A planetary grinding head needs its fixed central gear, 200 a year. Two pinions roll round it and so turn the gearbox below. Heights are measured down from the iron seat that it bolts under.

- Pinions: module 2.5, 36 teeth, 20°, axes 225 mm from the centre. Their teeth reach from 0 to 20 mm down; a cone 4.6 mm deep in each gap points the top 2.7 mm.
- Seat: flat face, 124.98 mm bore, six M10 threads on 98 mm radius. A bearing's 125 mm outer ring sits in the bore, its lower face 6 mm above the seat's face, and needs support.
- A turning hub, 92 mm across, passes through the middle. Its 148 mm flange comes up to 12 mm below the seat; everything else that turns under the seat inside radius 190 stays 26 mm below. A hood turns 18 mm above the seat's face.

At assembly the seat is lowered with the gear on it, and the teeth must find the pinions unseen. Worst torque is 600 N m. Lubrication is grease.

The centre distance settles the teeth: 2 × 225 / 2.5 − 36 = 144. Should one pinion take the whole 600 N m, the tooth force is 600 / 0.18 = 3.3 kN. The pointed ends take only 2.7 mm off each gear's flanks, so about 17 mm of full tooth is in mesh, which gives roughly 170 MPa at the root. Case-hardened 16MnCr5 carries that and resists wear in grease. The gear is turned from a ring, hobbed and hardened, and only its pilot is ground.

The toothed rim is 22 mm high, with 12 mm of metal behind the roots. A 10 mm web at the top carries the six screws, clears the hub's flange by 2 mm and leaves room for the screw heads below. A 124.9 mm spigot, 6 mm high, centres the gear in the seat's bore, and its end supports the bearing ring. Its 112 mm bore clears the hub.

A 90 degree cone in each gap, 4.6 mm deep, leaves the lower tooth ends pointed, so they slide into mesh.

The model, in FreeCAD:

```python
"""Sun gear. z = 0 is at the lower ends of its teeth and z points up; the seat's face is at z = 22."""

import FreeCAD as App
import Part
from FreeCAD import Vector
from math import acos, cos, degrees, pi, radians, sin, sqrt

ORIGIN = Vector(0, 0, 0)
UP = Vector(0, 0, 1)
SIDES = (-1, 1)
CLEAR = {3: 3.4, 4: 4.5, 5: 5.5, 6: 6.6, 8: 9, 10: 11, 12: 13.5}


def polar(r, angle, z=0):
    return Vector(r * cos(radians(angle)), r * sin(radians(angle)), z)


def circle_of(r, count, start=0, z=0):
    return [polar(r, start + 360 * k / count, z) for k in range(count)]


SUN_Z = 198
SEAT_Z = 220
SUN_MODULE = 2.5
BACKLASH = 0.15
SUN_TEETH = 144
TOOTH_POINT = 4.6  # depth of the cones that point the ends of the sun gear's and the pinions' teeth
B6016 = (80, 125, 22, 94.5)
SPIGOT = 6
SUN_WEB = 10


def tip_r(teeth, module):
    return module * (teeth + 2) / 2


def toothed(teeth, z0, z1, module):
    """A prism with involute teeth, 20 degrees, with a tooth on +x. The teeth reach 0.2 past the tip circle."""
    pitch_r = module * teeth / 2
    base_r, root_r = pitch_r * cos(radians(20)), pitch_r - 1.25 * module

    def involute(r):
        return degrees(sqrt(max(r / base_r, 1) ** 2 - 1) - acos(min(base_r / r, 1)))

    def half(r):
        return degrees((pi * module / 2 - BACKLASH) / 2 / pitch_r) + involute(pitch_r) - involute(r)

    radii, edges = (root_r, pitch_r - module / 4, tip_r(teeth, module) + 0.2), []
    for k in range(teeth):
        middle, following = 360 * k / teeth, 360 * (k + 1) / teeth
        rising, falling = ([polar(r, middle + s * half(r), z0) for r in radii] for s in SIDES)
        edges += [
            Part.Arc(*rising).toShape(),
            Part.LineSegment(rising[-1], falling[-1]).toShape(),
            Part.Arc(*falling[::-1]).toShape(),
            Part.LineSegment(falling[0], polar(root_r, following - half(root_r), z0)).toShape(),
        ]
    return Part.Face(Part.Wire(edges)).extrude(Vector(0, 0, z1 - z0))


def point_teeth(gear, teeth, module):
    """A 90 degree cone in each gap leaves the teeth a ridge at that end, so that they find their mesh unseen."""
    size = TOOTH_POINT + 0.2
    cone = Part.makeCone(size, 0, size, Vector(module * teeth / 2, 0, -0.2))
    cones = [cone.rotated(ORIGIN, UP, (180 + 360 * k) / teeth) for k in range(teeth)]
    # neighbouring cones overlap
    for every_other in (cones[::2], cones[1::2]):
        gear = gear.cut(every_other)
    return gear


SUN_H, SUN_PILOT, SUN_TIP, SUN_RIM = SEAT_Z - SUN_Z, B6016[1] - 0.1, tip_r(SUN_TEETH, SUN_MODULE), 165
SUN_TOP = SUN_H + SPIGOT
SUN_HOLES = circle_of(98, 6, z=SUN_H - SUN_WEB - 1)
SUN_GEAR = [
    (SUN_RIM, 1),
    (SUN_RIM + 1, 0),
    (SUN_TIP, 0),
    (SUN_TIP, SUN_H),
    (SUN_PILOT / 2, SUN_H),
    (SUN_PILOT / 2, SUN_TOP - 0.8),
    (SUN_PILOT / 2 - 0.8, SUN_TOP),
    (56 + 0.5, SUN_TOP),
    (56, SUN_TOP - 0.5),
    (56, SUN_H - SUN_WEB),
    (SUN_RIM, SUN_H - SUN_WEB),
]

corners = [Vector(r, 0, z) for r, z in SUN_GEAR]
profile = Part.Face(Part.makePolygon(corners + corners[:1]))
# half a tooth round, so that the seam of the tip cylinder falls in a gap
gear = profile.revolve(ORIGIN, UP, 360).rotated(ORIGIN, UP, 180 / SUN_TEETH)
gear = gear.cut([Part.makeCylinder(CLEAR[10] / 2, SUN_WEB + 2, p) for p in SUN_HOLES])
gear = gear.common(toothed(SUN_TEETH, -1, SUN_TOP + 1, SUN_MODULE))
gear = point_teeth(gear, SUN_TEETH, SUN_MODULE)

result = gear
Part.show(result)
```
